The control face of a workshop machine needs a finished front surround for its display and four keys. Users press the keys with dusty fingers and wipe the face with a cloth.

Positions on the flat steel face, x up the slope, from the centre of the six board fixings:
- Fixings at x ±35, y 0 and ±65 end level with the face as 4.2 mm spots, and should be hidden.
- Display glass 40 × 72 mm, centred at x 2, stands 1 mm out of the face through a 41 × 73 mm opening.
- Round key caps, 8 mm across, at x -31, y ±15 and ±45, stand 1.6 mm out through 9 mm holes.

300 a year; no mould budget.

Since the glass stands 1 mm out of the steel, a 1 mm polyester sheet brings the surround level with it and leaves no step to collect dust. The key caps then stand 0.6 mm proud, enough to find by touch.

The sheet is 80 × 156 mm with 5 mm corners. That covers all six fixing spots with at least 2.9 mm to spare. The window is 40.6 × 72.6 mm and the key holes 8.6 mm, giving 0.3 mm of play all round. Both are smaller than the openings in the steel, so the cut metal edges are hidden and the caps still move freely.

Laser cutting needs no tool, which suits 300 a year. An adhesive back holds the sheet without screws through the face.

The model, in CadQuery:

```python
"""Keypad overlay."""

import cadquery as cq

OVERLAY, OVERLAY_X, OVERLAY_R = (80, 156, 1), 65, 5
OVERLAY_PLAY = 0.6
WINDOW, WINDOW_X, WINDOW_R = (40, 72), 67, 1
KEY_X, KEY_Y = 34, (-45, -15, 15, 45)
KEY_D = 8


def plate(length, width, t, at=(0, 0), radius=0):
    body = cq.Workplane("XY").center(*at).rect(length, width).extrude(t)
    return body.edges("|Z").fillet(radius) if radius else body


window = plate(
    *(size + OVERLAY_PLAY for size in WINDOW),
    OVERLAY[2],
    at=(WINDOW_X - OVERLAY_X, 0),
    radius=WINDOW_R,
)

result = (
    plate(*OVERLAY, radius=OVERLAY_R)
    .cut(window)
    .faces(">Z")
    .workplane(origin=(0, 0, 0))
    .pushPoints([(KEY_X - OVERLAY_X, y) for y in KEY_Y])
    .hole(KEY_D + OVERLAY_PLAY)
)
```
